Two folding frames of a drone must fold in one order only, and a loose rod between their hinges enforces it. The hinges' round heels, of 14.5 mm radius, face each other across 175 mm. Each has a drilled dimple, 8 mm wide with a 118 degree point, that faces the rod in one position: on the front frame when folded, on the rear frame when deployed. The rod slides in 6.2 mm guide holes near its ends, and must block one frame whenever the other heel shows its plain face. A blocked frame leans on its dimple with its own weight, 3 N m about its pin. Build rate: 40 a year, one in each.

The rod works by being too long. At 176.6 mm it exceeds the 175 mm gap by 1.6 mm, so one end must always sit in a dimple. Its ends are coned at the dimple's own 118 degrees down to a 2 mm flat, which lets them sink 1.8 mm. That leaves 0.2 mm of play.

A frame that tries to turn drives the rod out along the cone. 3 N m at 14.5 mm is 207 N across, and 207/tan 31° = 344 N along the rod. A 6 mm aluminium bar of this length buckles at about 1.4 kN, so there is a factor of four.

7075 is hard enough for the coned ends, and anodising helps it slide in aluminium guides. Bright bar already has the right diameter, so the lathe only faces it to length and cones both ends.

The model, in build123d:

```python
"""Interlock rod."""

import math
from functools import cache
from build123d import *

HINGE_X = 102
KNUCKLE_HEEL = 14.5
INTERLOCK_D = 6
INTERLOCK_TIP = 2
INTERLOCK_TRAVEL = 1.8
INTERLOCK_PLAY = 0.2
DRILL_POINT = 118
POINT_SLOPE = math.tan(math.radians(90 - DRILL_POINT / 2))  # depth of a drill's point for each mm of radius
INTERLOCK_LENGTH = 2 * (HINGE_X - KNUCKLE_HEEL) + INTERLOCK_TRAVEL - INTERLOCK_PLAY


@cache
def make_interlock_rod():
    """It lies between the two heels, and is longer than their gap: the rear frame folds only after the front one, and must open before it."""
    with BuildPart() as rod:
        with BuildSketch(Plane.XZ):
            cone = (INTERLOCK_D - INTERLOCK_TIP) / 2 * POINT_SLOPE
            Polygon((0, 0), (INTERLOCK_TIP / 2, 0), (INTERLOCK_D / 2, cone), (INTERLOCK_D / 2, INTERLOCK_LENGTH - cone), (INTERLOCK_TIP / 2, INTERLOCK_LENGTH), (0, INTERLOCK_LENGTH), align=None)
        revolve(axis=Axis.Z)
    return rod.part


result = make_interlock_rod()
```
